The valve block of an excavator attachment hangs in front of its head plate. We need the piece that joins the two.

- The head plate ends in a tongue 120 mm wide and 35 mm thick, of weldable steel. Its end face is upright.
- The block is 290 mm wide and stands in front of that face, its centre 48 mm to the right of the tongue's centre.
- Two M10 cap screws come through the block from the front, 130 mm either side of the block's centre and 25 mm above the tongue's underside. They reach 15 mm beyond the block's back.
- Block, valves and hoses weigh about 35 kg; double that for shock.
- The block must come off from the front alone.
- One per machine, 20 a year.

Both screws fall outside the tongue, at 82 mm to the left and 178 to the right of its centre. So the joint needs a cross bar. I saw it from S355 flat bar, 300 × 70 × 15 mm, and weld it across the tongue's end, 48 mm off centre like the block.

The screws go into M10 threads in the bar, so nobody has to hold a nut behind it. At 15 mm the thread is one and a half diameters long, and the screw ends flush with the back.

The 70 mm height, centred on the screws, leaves 25 mm above the tongue and 10 mm below it for fillet welds. Strength is no issue: 343 N on the far screw, 118 mm from the tongue's edge, bends the bar with about 3 MPa.

The model, in build123d:

```python
"""Valve bracket, drawn about its own centre: x runs right, y to the rear, z up.

That centre lies 48 right of the tongue's centre, 25 above its underside and 7.5 in front of its end face.
"""

from functools import cache
from build123d import *

BRACKET = (300, 15, 70)
BLOCK_BOLT_X = 130
UP = (0, 0, 1)
RIGHT = (1, 0, 0)
REAR = (0, 1, 0)
BOTH = (1, -1)


def frame(at, x=RIGHT, z=UP):
    return Location(Plane(at, x_dir=x, z_dir=z))


def spot(at, along):
    """A point on a hole's axis, which runs along the given way; Hole cuts both ways from it."""
    return frame(at, REAR if abs(along[0]) > 0.5 else RIGHT, -Vector(along))


@cache
def make_valve_bracket():
    with BuildPart() as part:
        Box(*BRACKET)
        with Locations([spot((s * BLOCK_BOLT_X, 0, 0), REAR) for s in BOTH]):
            Hole(10 / 2)
    return part.part


result = make_valve_bracket()
```
